- One half of the clamp that holds two motors, back to back, on a drone's arm tube. The second half faces it across the tube, turned over.
- Datum: tube axis below the motor's axis; X outward, Z toward the motor.
- Tube: 59.9 mm outside, thin-walled carbon, ending at X 90; a 5 mm dowel stands in its upper side at X 85.
- Motor: face at Z 70, spigot 50 mm and 4 mm long with a bearing 3 mm inside it, four M6 screws on an 80 mm circle at 45°. The shaft's end, up to 26 mm across, reaches through the spigot to Z 53 and turns.
- Speed controller's plate: underside at Z 40.5, M4 screws at (−86,±28).
- Two 7 mm leads and one of 4 mm leave the tube by a window at X −46 to −6 and go on toward −X, above the plate.
- Loads: up to 970 N along Z, 38 N m about Z, 85 N m of tilt.
- Spray and wash. 400 a year.

Both motors need the same seat, so one shape serves above and below. Each half has four clearance holes in one flange and four M5 threads in the other; turned over, they match. A 1 mm gap between the halves lets the eight screws clamp the tube.

It is milled from 6061-T6 and hollow. The tube touches only two lands, each 10 mm long and 155 mm apart, so 85 N m of tilt becomes 85 / 0.155 = 550 N at each. The hollow between them is where the leads turn; they must stay inboard of X −20, clear of the shaft's turning end. They leave by a 40 mm wide port in the inner end.

Metal stays where the motor pulls: the roof is 8 mm thick under the M6 screws and 4 mm toward the ends, and the side walls are 2.5 mm. A ledge at Z 40.5 carries the controller's plate. The dowel's bore at X 85, used in the upper half, fixes the pair's angle and place on the tube, which friction alone might lose.

In the lower half the roof is the floor, and has to drain. Wash gets in by the gap and the port, and would stand 4 mm deep in the outer end and 7 mm deep over the motor's bearing; the vents at Z 26 lie too high to let it out. So an 8 mm hole goes through the roof at (72, 0). Surface tension can hold 4 × 0.073 / (0.004 × 9810) = 0.0074 m of water in a 4 mm hole, which would leave over 3 mm standing above it; at 8 mm it holds 3.7 mm, less than the hole's own length of 4 mm. A groove 12 mm wide and 4 mm deep in the roof's inner face leads from the spigot's hole to the outer end. It runs outward because toward the port only a 14 mm bridge of roof ties the inner screws together, and a groove would halve its thickness. The last 3 mm, inside the spigot, no cut in this part can drain, so the motor's designer is asked for contact seals on the bearing there.

The model, in CadQuery:

```python
"""Motor mount."""

import cadquery as cq

TUBE_SEAT = 60
CLEAR = {3: 3.4, 4: 4.5, 5: 5.5, 6: 6.6, 8: 9}  # ISO 273 clearance holes
PRESS = 0.03
STOUT = 3.04
CLAMP_GAP = 0.5
MOUNT_IN, MOUNT_OUT, MOUNT_W, MOUNT_H, MOUNT_SEAT, MOUNT_FLANGE, MOUNT_WALL = -75, 90, 78, 70, 10, 8, 2.5
MOUNT_SCREWS, MOUNT_SCREW_Y = (-62, -16, 30, 76), 45.5  # tightened to 2 N m, which the tube bears
MOUNT_DOWEL, DOWEL_D, DOWEL_DEPTH = 85, 5, 41
MOUNT_VENTS, MOUNT_VENT_Z, MOUNT_VENT_D = (-48, 25), 26, 3.5
MOUNT_DRAIN, MOUNT_DRAIN_D = 72, 8  # wide enough that surface tension holds no water above it
LEDGE_SCREWS = ((-86, -28), (-86, 28))
SHELF = 40.5
ESC_Z = SHELF + STOUT
PILOT_D = 50
BASE_PCD = 80


def level(z):
    return cq.Workplane("XY", origin=(0, 0, z))


def oblong(x0, x1, width, z, height):
    """A block from x0 to x1, centred on y = 0, that stands on z."""
    return level(z).center((x0 + x1) / 2, 0).rect(x1 - x0, width).extrude(height)


half, roof = MOUNT_W / 2, MOUNT_H - 8

mount = oblong(MOUNT_IN, MOUNT_OUT, MOUNT_W, CLAMP_GAP, MOUNT_H - CLAMP_GAP).edges("|Z").edges(">X").fillet(3)
mount = mount.union(oblong(MOUNT_IN, MOUNT_OUT, 104, CLAMP_GAP, MOUNT_FLANGE - CLAMP_GAP).edges("|Z").fillet(5))
ledge = [
    (MOUNT_IN + 4, half), (MOUNT_IN - 6, half), (MOUNT_IN - 22, 26),
    (MOUNT_IN - 22, -26), (MOUNT_IN - 6, -half), (MOUNT_IN + 4, -half),
]
mount = mount.union(level(SHELF - 8).polyline(ledge).close().extrude(8).edges("|Z").edges("not >X").fillet(5))

first, last = MOUNT_IN + MOUNT_SEAT, MOUNT_OUT - MOUNT_SEAT
for start, end, depth in ((first, last, roof), (first, -36, roof + 4), (36, last, roof + 4)):
    mount = mount.cut(oblong(start, end, MOUNT_W - 2 * MOUNT_WALL, 0, depth).edges("|Z").fillet(9))
mount = mount.cut(oblong(20, 40, 12, 0, roof + 4))  # groove that drains the spigot's hole into the outer end
mount = mount.cut(oblong(MOUNT_IN - 9, MOUNT_IN + 36, 40, ESC_Z, MOUNT_H).edges("|Z").fillet(7))  # cable port

mount = mount.cut(
    cq.Workplane("YZ", origin=(MOUNT_IN, 0, 0)).circle(TUBE_SEAT / 2).extrude(MOUNT_OUT - MOUNT_IN)
)
mount = (
    mount
    .copyWorkplane(level(MOUNT_H)).pushPoints([(0, 0)]).hole(PILOT_D, 10)
    .copyWorkplane(level(MOUNT_H)).polarArray(BASE_PCD / 2, 45, 360, 4).hole(6, 9)
    .copyWorkplane(level(SHELF)).pushPoints(LEDGE_SCREWS).hole(4, 8)
)
mount = mount.cut(
    cq.Workplane("XZ")
    .pushPoints([(x, MOUNT_VENT_Z) for x in MOUNT_VENTS])
    .circle(MOUNT_VENT_D / 2)
    .extrude(half, both=True)
)
mount = (
    mount
    .copyWorkplane(level(MOUNT_H)).pushPoints([(MOUNT_DRAIN, 0)])
    .hole(MOUNT_DRAIN_D, MOUNT_H - roof)  # drains the lower half
    .copyWorkplane(level(MOUNT_FLANGE)).pushPoints([(x, MOUNT_SCREW_Y) for x in MOUNT_SCREWS])
    .hole(CLEAR[5], MOUNT_FLANGE)
    .copyWorkplane(level(MOUNT_FLANGE)).pushPoints([(x, -MOUNT_SCREW_Y) for x in MOUNT_SCREWS])
    .hole(5, MOUNT_FLANGE)
)
mount = mount.cut(level(0).center(MOUNT_DOWEL, 0).circle((DOWEL_D - PRESS) / 2).extrude(DOWEL_DEPTH))

result = mount
```
